Two battery packs lie side by side on a drone's deck, held down by straps. At each end of the pair a rigid guide embraces them. This part fills the room between guide and packs so that they can't rattle or shift in flight.

Datum: middle of the deck. Each pack is 90 mm wide and 210 mm long, but may be 2 mm over or under size. The packs stand 6 mm apart. The guide's inner faces are at x = ±96 and y = 108 mm; its side arms reach back 14 mm and it is 18 mm high. Packs start 4 mm above the deck. They are pushed in from above and pulled out by hand several times a day. 240 pieces a year, for outdoor use.

The pack's tolerance sets the thickness. Nominal gaps are 3 mm at the sides and ends and 6 mm in the middle. I fill them with 4 and 8 mm of closed-cell EPDM sponge, so it is squeezed by 25%.

Across both packs there are 192 mm. Two packs of 92 leave 8 mm for 16 mm of foam, a squeeze of one half. Two of 88 leave 16 mm, and the foam still just touches. Lengthways it works out the same: a 212 mm pack leaves 2 mm at each end, a 208 mm pack leaves 4.

One E-shaped piece does all of this: a back, two outer arms and a middle prong that parts the packs. It is laser-cut from 15 mm sponge, which needs no tool, and glued into the guide with its top flush. Closed cells keep dew out.

The model, in CadQuery:

```python
"""Battery liner. Closed-cell EPDM sponge, glued into the guide; its middle prong parts the two packs.

x and y count from the middle of the deck, z from the liner's underside, which lies 3 mm above the deck.
"""

import cadquery as cq

PACK = (90, 210, 68)
PACK_GAP = 6
PACK_ROOM, LINER_SQUEEZE, LINER_H = 3, 1, 15  # foam fills the room round the packs, which may be 2 over or under size
GUIDE_L = 14
BAY_X, BAY_Y = PACK[0] + PACK_GAP / 2 + PACK_ROOM, PACK[1] / 2 + PACK_ROOM


def both_sides(half):
    """A symmetric outline from the points of its +x side."""
    return [*half, *[(-x, y) for x, y in reversed(half)]]


prong, thick, tip = PACK_GAP / 2 + LINER_SQUEEZE, PACK_ROOM + LINER_SQUEEZE, BAY_Y - GUIDE_L
liner = (
    cq.Workplane("XY")
    .polyline(both_sides([(prong, tip), (prong, BAY_Y - thick), (BAY_X - thick, BAY_Y - thick), (BAY_X - thick, tip), (BAY_X, tip), (BAY_X, BAY_Y)]))
    .close()
    .extrude(LINER_H)
)

result = liner
```
